Inside a small walking toy, a cover must hold the gear train and motor down in their half seats and keep grease in. Take the crankshaft's middle as datum, x forward, z up, in mm. The cover sits on the lower shell at z = 0, on two frame walls that run from y = ±6.8 to ±7.9, and over two 1.6 pegs, 1.8 high, at (12, ±9.3). It closes the seats of a 2 mm crankshaft at x = 0 and a 1.5 x 16 axle at x = 7.8. Under it turn a gear 6.03 in radius on the crankshaft, and a 4.4 worm on z = 6 that ends at x = 9.7. The motor's can, 8 wide and 6 high, lies on z = 6 with its face, which bears a 3.4 boss 0.8 long, at x = 2.6; the worm pulls it forward with 0.7 N at stall. Behind x = -6.4 a cell bay rises to z = 3, with a 0.7 lead over it. A switch body, 8.5 wide at x = 18.5, has its top at z = -5.3 and must be kept down. Posts of the upper shell press at z = 7.5. Yearly need: 200,000.

One moulded ABS lid can do all the holding, so nothing inside needs its own screw. Its walls are about 1.1 mm. The roof's underside is at z = 6.35, which leaves 0.3 mm over the largest gear, and a half tunnel rises from it over the motor and worm.

Half-round notches in the side walls close the seats of shaft and axle. Two ears fit over the pegs. A small wall inside the tunnel stands 0.1 mm ahead of the motor's face and takes the worm's pull, while the tunnel's end stays 0.7 mm clear of the worm.

At the rear the underside steps up to z = 4.3, so the cover clears the cell bay and leaves 1.3 mm for the lead. Two legs reach forward and down to z = -5.3 and hold the switch by the ends of its body. The rear is open, and the walls have draft, so the cover comes straight off its core.

The part in build123d (millimetres):

```python
"""Gear cover."""

import functools
import math
from build123d import *

DRAFT = 1
SEAT_PLAY = 0.15  # on the shafts
CELL_X = -13.4
BAY, BAY_TOP, BAY_WALL = (12, 16.5), 2, 1
ROOF_Z = BAY_TOP + BAY_WALL
WORM_MODULE, WHEEL_TEETH, WORM_D, WORM_L = 0.4, 21, 3.6, 3.8
SPUR_MODULE = 0.4
PINION_TEETH = 10
GEAR_TEETH = 29
WORM_ROOM = 0.7  # to the cover's wall: the worm's thrust draws the motor and its shaft forward
IDLER_X = SPUR_MODULE * (PINION_TEETH + GEAR_TEETH) / 2
MOTOR_Z = (WORM_MODULE * WHEEL_TEETH + WORM_D) / 2
MOTOR_D = 8
MOTOR_H = 6
MOTOR_X = 2.6
SHAFT_D = 2
AXLE_D, AXLE_L = 1.5, 16
FRAME_Y, FRAME_T = 6.8, 1.1
COVER_X, COVER_TOP, COVER_T = (-14.2, 15.5), 7.5, 1.15
PEG, PEG_D = (12, 9.3), 1.6
STEP_Z = ROOF_Z + 1.3  # the cover steps over the bay, with room for a lead
SWITCH = (3.7, 8.5, 3.5)
SWITCH_X = 18.5
SWITCH_Z = -8.8


def block(x, y, z):
    """A box between the limits x, y and z."""
    (x0, x1), (y0, y1), (z0, z1) = sorted(x), sorted(y), sorted(z)
    return Solid.make_box(x1 - x0, y1 - y0, z1 - z0, Plane((x0, y0, z0)))


def rod(d, start, end, end_d=None):
    """A cylinder, or a cone, between two points."""
    way = Vector(end) - Vector(start)
    at = Plane(start, z_dir=way)
    return Solid.make_cone(d / 2, end_d / 2, way.length, at) if end_d else Solid.make_cylinder(d / 2, way.length, at)


def post(d, x, y, free, root):
    """An upright boss or core pin, d across at its free end, with draft toward its root."""
    return rod(d, (x, y, free), (x, y, root), d + 2 * abs(root - free) * math.tan(math.radians(DRAFT)))


def rib(x, y, free, root, draft=DRAFT):
    """An upright wall or pocket, between the limits x and y at its free end, with draft toward its root."""
    (x0, x1), (y0, y1) = sorted(x), sorted(y)
    grow = abs(root - free) * math.tan(math.radians(draft))
    ends = [Wire.make_polygon([(x0 - g, y0 - g, z), (x1 + g, y0 - g, z), (x1 + g, y1 + g, z), (x0 - g, y1 + g, z)]) for z, g in ((free, 0), (root, grow))]
    return Solid.make_loft(ends, ruled=True)


def motor_tunnel(grow, back, front):
    """The upper half of the motor's can, grown, from back to front."""
    return rod(MOTOR_D + 2 * grow, (back, 0, MOTOR_Z), (front, 0, MOTOR_Z)) & block((back, front), (-8, 8), (MOTOR_Z, MOTOR_Z + MOTOR_H / 2 + grow))


def cover_room(grow=0.0):
    """The room under the gear cover."""
    back, front = COVER_X
    box = rib((back - 2, front - 1.25 + grow), (0.08 - FRAME_Y - grow, FRAME_Y - 0.08 + grow), COVER_TOP - COVER_T + grow, -1)
    return box + motor_tunnel(0.03 + grow, back - 2, IDLER_X + WORM_L / 2 + WORM_ROOM + grow)


@functools.cache
def make_gear_cover():
    back, front = COVER_X
    bay_front = CELL_X + BAY[0] / 2 + BAY_WALL
    with BuildPart() as cover:
        add(rib((back, front - 0.1), (0.1 - FRAME_Y - FRAME_T, FRAME_Y + FRAME_T - 0.1), COVER_TOP, 0))
        add(motor_tunnel(COVER_T, back, IDLER_X + WORM_L / 2 + WORM_ROOM + COVER_T))
        for s in (1, -1):
            add(rib((IDLER_X - 1.8, PEG[0]), (s * (FRAME_Y + 0.5), s * (AXLE_L / 2 + 1.1)), 1.7, 0))
            add(post(3.8, PEG[0], s * PEG[1], 1.7, 0))
        add(cover_room(), mode=Mode.SUBTRACT)
        add(block((MOTOR_X + 0.1, MOTOR_X + 1.1), (-3.4, 3.4), (MOTOR_Z + 1.9, MOTOR_Z + MOTOR_H / 2 + 0.5)))  # takes the worm's thrust
        for s in (1, -1):  # two legs hold the switch down
            add(rib((front - 0.9, SWITCH_X - 0.6), (s * (SWITCH[1] / 2 - 1), s * SWITCH[1] / 2), SWITCH_Z + SWITCH[2], 0))
            add(rib((front - 0.9, SWITCH_X - 0.6), (s * (SWITCH[1] / 2 - 1), s * SWITCH[1] / 2), COVER_TOP - 1.5, 0))
        add(block((back - 1, bay_front + 0.25), (-10, 10), (-1, STEP_Z)), mode=Mode.SUBTRACT)
        add(rod(SHAFT_D + SEAT_PLAY, (0, -10, 0), (0, 10, 0)), mode=Mode.SUBTRACT)
        add(rod(AXLE_D + 0.04, (IDLER_X, -AXLE_L / 2 - 0.1, 0), (IDLER_X, AXLE_L / 2 + 0.1, 0)), mode=Mode.SUBTRACT)
        add([rod(PEG_D + 0.25, (PEG[0], s * PEG[1], 0), (PEG[0], s * PEG[1], 1.7), PEG_D + 0.05) for s in (1, -1)], mode=Mode.SUBTRACT)
    return cover.part


result = make_gear_cover()
```
